This is the front half of the walkway on a travelling machine. It also carries the oil tank's front leg and most of an electrical cabinet. Origin: middle of its rear edge; x to the right, y forward, in mm.

- Area 2,400 by 1,320.
- Beneath: cross joists 101.6 wide, centred at y = 0, 680 and 1,263, and side beams 76.2 wide along both edges. The rear half shares the first joist.
- M10 screws into tapped pads below, at (−1,010, 1,172), (−510, 1,172), (815, 880), (1,095, 880) and (200, 1,160).
- Bought rubber edgings for pipes and cables fit openings with 20 mm corners: 260 × 240 at (955, 240), 130 × 220 at (−480, 930), 90 × 160 at (430, 1,070) and (−385, 240).
- Load 5 kN/m²; the tank's leg stands over the front joist.
- Four a year.

The joists already carry the heavy items, so the deck mainly spans from one to the next. The widest clear span is 578 mm. At 5 kN/m², a strip of 6.35 mm plate sees 209 N mm per mm of width, or 31 MPa, so S235 is enough and stays easy to weld to the frame.

It is one flat plate of 2,400 by 1,320, laser-cut with all its holes in the same run. That puts the screw holes and pipe openings in true position to each other without marking out. Its rear edge ends on the middle of the shared joist, where both halves can be welded.

The five screw holes are 11 mm. The plate is too thin for a good M10 thread, so the screws pass through to the pads. The four openings have the 20 mm corners that their edgings need.

The model, in OpenSCAD:

```openscad
// Front deck.

$fn = 96;

INCH = 25.4;
T5 = 4.76;
T6 = 6.35;
CLEAR_10 = 11;
SIDES = [-1, 1];
PLATFORM = [2400, 2640];

// openings in the deck
PIPE_DROP = [-480, 2250];
CABLE_DROP = [955, 1560];
KERB_DROP = [430, 2390];
TANK_DROP = [-385, 1560];
DROPS = [
    [[260, 240], [CABLE_DROP]],            // Wide grommet
    [[130, 220], [PIPE_DROP]],             // Long grommet
    [[90, 160], [KERB_DROP, TANK_DROP]]    // Short grommet
];

DECK_STUDS = [[955, 1150], [200, 2480]];
TANK = [680, 1600];
TANK_X = -760;
TANK_Y = 1800;
TANK_FOOT = 5 * INCH;
TANK_FOOT_PITCH = 500;
TANK_FOOT_Y = TANK[1] / 2 - T5 - TANK_FOOT / 2;
TANK_BOLT_IN = 40;
TANK_BOLTS = [
    for (x = SIDES, y = SIDES)
        [TANK_X + x * TANK_FOOT_PITCH / 2, TANK_Y + y * (TANK_FOOT_Y - TANK_BOLT_IN)]
];
CABINET_AT = [955, 1470];
CABINET_BOLTS = [for (x = [-140, 140], y = [-730, 730]) [x, y]];
DECK_BOLTS = concat(TANK_BOLTS, [for (p = CABINET_BOLTS) CABINET_AT + p], DECK_STUDS);

start = PLATFORM[1] / 2;

function here(points) = [
    for (p = points)
        if (p[1] > start && p[1] < start + PLATFORM[1] / 2)
            [p[0], p[1] - start]
];

module holes(d, points) {
    for (p = points)
        translate(p)
            circle(d = d);
}

// A round-cornered window through a plate.
module opening(size, radius = 20) {
    offset(r = radius)
        square([size[0] - 2 * radius, size[1] - 2 * radius], center = true);
}

linear_extrude(height = T6, center = true)
    difference() {
        translate([-PLATFORM[0] / 2, 0])
            square([PLATFORM[0], PLATFORM[1] / 2]);
        holes(CLEAR_10, here(DECK_BOLTS));
        for (drop = DROPS)
            for (spot = here(drop[1]))
                translate(spot)
                    opening(drop[0]);
    }
```
